This wheel takes the drive in the third of four gear stages in a servo and passes it to the pinion it is fixed to.

- Driving pinion: 9 teeth, module 0.4, 25° pressure angle, profile shift +0.2; centres 9.0 mm; ratio 4:1.
- Carrying pinion: 11 teeth, module 0.5, 25°, shift +0.1. At one end its teeth are turned down to 5.9 mm over a length of 2.8, up to a shoulder. It runs on a pin with about 0.03 mm of play, which must survive assembly.
- Torque between wheel and pinion: up to 0.59 N m at stall, both ways.
- A 6.6 mm shaft stands 11 mm from the wheel's axis and must not be touched.
- Greased, indoors; 60,000 a year.

Ratio and centres give 36 teeth at module 0.4. A shift of −0.2 balances the driving pinion's and brings the tips to 15.04, which clears the neighbouring shaft by 0.18.

At stall the teeth carry 0.59 / 0.0072 = 82 N. Over 2.8 mm of width at module 0.4 that is 73 MPa, or about 230 at the root with a form factor of 0.32. Half-hard brass bar bears it. Discs are parted from bar, broached and hobbed.

A round hole would hold the turned-down teeth by friction alone. At a coefficient of 0.1, 0.59 N m on 5.9 mm over a length of 2.8 takes a mean pressure of 39 MPa. That closes the pinion's bore by less than 0.005, so the play would survive, but the hold would hang on the friction and on the hole's tolerance. So the hole is broached with the pinion's own 11 teeth: the flanks carry the torque, and only the tips grip, by 0.015. The hole's inner ends stop at 4.7, clear of the pinion's 4.35 roots. One face has a 0.25 bevel to start the teeth.

The part in CadQuery (millimetres):

```python
"""Wheel C."""

from math import acos, cos, pi, radians, sin, tan
import cadquery as cq


class Gear:
    def __init__(self, module, teeth, shift=0, pressure=25, backlash=0.03):
        self.module = module
        self.teeth = teeth
        self.shift = shift
        self.pressure = pressure
        self.backlash = backlash

    @property
    def pitch_d(self):
        return self.module * self.teeth

    @property
    def tip_d(self):
        return self.pitch_d + 2 * self.module * (self.shift + 1)

    @property
    def root_d(self):
        return self.pitch_d + 2 * self.module * (self.shift - 1.25)


SHIFT = 0.2
LAST_SHIFT = 0.1
CLOSE_BACKLASH = 0.01
WHEEL_C = Gear(0.4, 36, -SHIFT, backlash=CLOSE_BACKLASH)
PINION_C = Gear(0.5, 11, LAST_SHIFT, backlash=CLOSE_BACKLASH)
WHEEL_C_W = 2.8
SPIGOT_C_D = 5.9
BROACH_C_D = 4.7
SPIGOT_GRIP = 0.015  # on the tips only: the flanks carry the torque, and the bore closes by less than 0.01
SPIGOT_MOUTH = 0.25


def mouth(d, bevel, z):
    """The countersink of a hole that opens upwards at height z."""
    return cq.Workplane(obj=cq.Solid.makeCone(d / 2 - bevel, d / 2 + bevel, 2 * bevel, pnt=(0, 0, z - 2 * bevel)))


def flank_angle(gear, r):
    """Half the angle, in radians, that an involute tooth spans at radius r."""
    pressure = radians(gear.pressure)
    thickness = gear.module * (pi / 2 + 2 * gear.shift * tan(pressure)) - gear.backlash
    there = acos(min(gear.pitch_d / 2 * cos(pressure) / r, 1))
    return thickness / gear.pitch_d + (tan(pressure) - pressure) - (tan(there) - there)


def toothed(gear, root_d=None, tip_d=None):
    """A gear's outline, with a tooth on +X."""
    root, tip = (root_d or gear.root_d) / 2, (tip_d or gear.tip_d) / 2
    base = gear.pitch_d / 2 * cos(radians(gear.pressure))
    start = base if base > root + 0.01 else root
    middle = (start + tip) / 2
    step = 2 * pi / gear.teeth

    def point(k, r, side):
        angle = k * step + side * flank_angle(gear, r)
        return r * cos(angle), r * sin(angle)

    outline = cq.Workplane("XY").moveTo(*point(0, root, -1))
    for k in range(gear.teeth):
        if start > root:
            outline = outline.lineTo(*point(k, start, -1))
        outline = (
            outline.threePointArc(point(k, middle, -1), point(k, tip, -1))
            .threePointArc(point(k, tip, 0), point(k, tip, 1))
            .threePointArc(point(k, middle, 1), point(k, start, 1))
        )
        if start > root:
            outline = outline.lineTo(*point(k, root, 1))
        outline = outline.threePointArc(point(k + 0.5, root, 0), point(k + 1, root, -1))
    return outline.close()


def spigot_hole(pinion, spigot_d, pilot_d):
    """Gear, root and tip of the broached hole that grips a pinion's spigot."""
    return dict(gear=pinion, root_d=pilot_d, tip_d=spigot_d - SPIGOT_GRIP)


SPIGOT_C_HOLE = spigot_hole(PINION_C, SPIGOT_C_D, BROACH_C_D)
gear = WHEEL_C
width = WHEEL_C_W
hole = SPIGOT_C_HOLE

result = (
    toothed(gear)
    .extrude(width)
    .cut(toothed(**hole).extrude(width))
    .cut(mouth(hole["root_d"], SPIGOT_MOUTH, width))
)
```
